- One of four pillars that hold a spun aluminium cap, 2 mm thick, over a lamp tower's top plate.
- Datum: the plate's top face and the tower's axis.
- The plate is 4 thick and has 4.5 holes at radius 102. Screws reach them only from below.
- The cap's flat underside is 52 above the plate and runs out to radius 110. Nothing may show on the cap's outside.
- Load: 180 N sideways on the cap, 26 above the plate, shared by the four.
- The cap comes off at each lamp change.
- UV-C light and warm air.
- 400 a year.

With no screw allowed on the outside, the pillar is welded to the cap's underside and threaded only at its lower end. 6061 bar welds to the aluminium cap and takes the same coat.

It is 52 long, the full gap. At 12 mm diameter it reaches radius 108, so it stays on the flat part of the cap. That diameter also leaves 4 mm of metal round an M4 thread. The thread is 12 deep; an M4 x 12 screw through the 4 mm plate uses 8 of it.

Each pillar takes 45 N of the push. The cap hands it over at the weld, 52 above the plate, so the pillar's foot sees at most 2.3 N m, or about 14 MPa in the solid bar. That is little for 6061, even where welding has softened it. Cutting the bar to length, a 0.5 mm chamfer at both ends and one tapped hole complete it.

The part in CadQuery (millimetres):

```python
"""Cap boss, drawn about its own axis, which stands at radius 102 in the tower; its threaded end is at z = 0, on the plate's top face."""

import cadquery as cq

SIDES = (1, -1)  # up from the lower end, down from the upper end
PITCH = {3: 0.5, 4: 0.7, 5: 0.8, 6: 1, 8: 1.25, 10: 1.5, 12: 1.75}
LEAD_IN = 0.5
CAP_H = 55
CAP_T = 2
CAP_REVEAL = 3
HEIGHT = 1400
CAP_Z = HEIGHT - CAP_H
TOP_PLATE_Z = CAP_Z - CAP_REVEAL
LAMP_PLATE_T = 4
CAP_BOSS_D = 12
TOP_PLATE_TOP = TOP_PLATE_Z + LAMP_PLATE_T
CAP_BOSS_L = HEIGHT - CAP_T - TOP_PLATE_TOP
CAP_BOSS_THREAD = (4, 12)


def tapped(thread, depth, z, way):
    """Blind tapped hole from height z along way, with the tap drill running three pitches deeper."""
    core = round(thread - PITCH[thread] + 0.01, 1)
    end = cq.Workplane("XY", origin=(0, 0, z))
    drill = end.circle(core / 2).extrude(way * (depth + 3 * PITCH[thread]))
    return end.circle(thread / 2).extrude(way * depth).union(drill)


def tapped_post(d, length, thread, depth, ends=SIDES):
    post = cq.Workplane("XY").circle(d / 2).extrude(length).faces("|Z").edges().chamfer(LEAD_IN)
    for way in ends:
        post = post.cut(tapped(thread, depth, length * (way < 0), way))
    return post


result = tapped_post(CAP_BOSS_D, CAP_BOSS_L, *CAP_BOSS_THREAD, ends=[1])
```
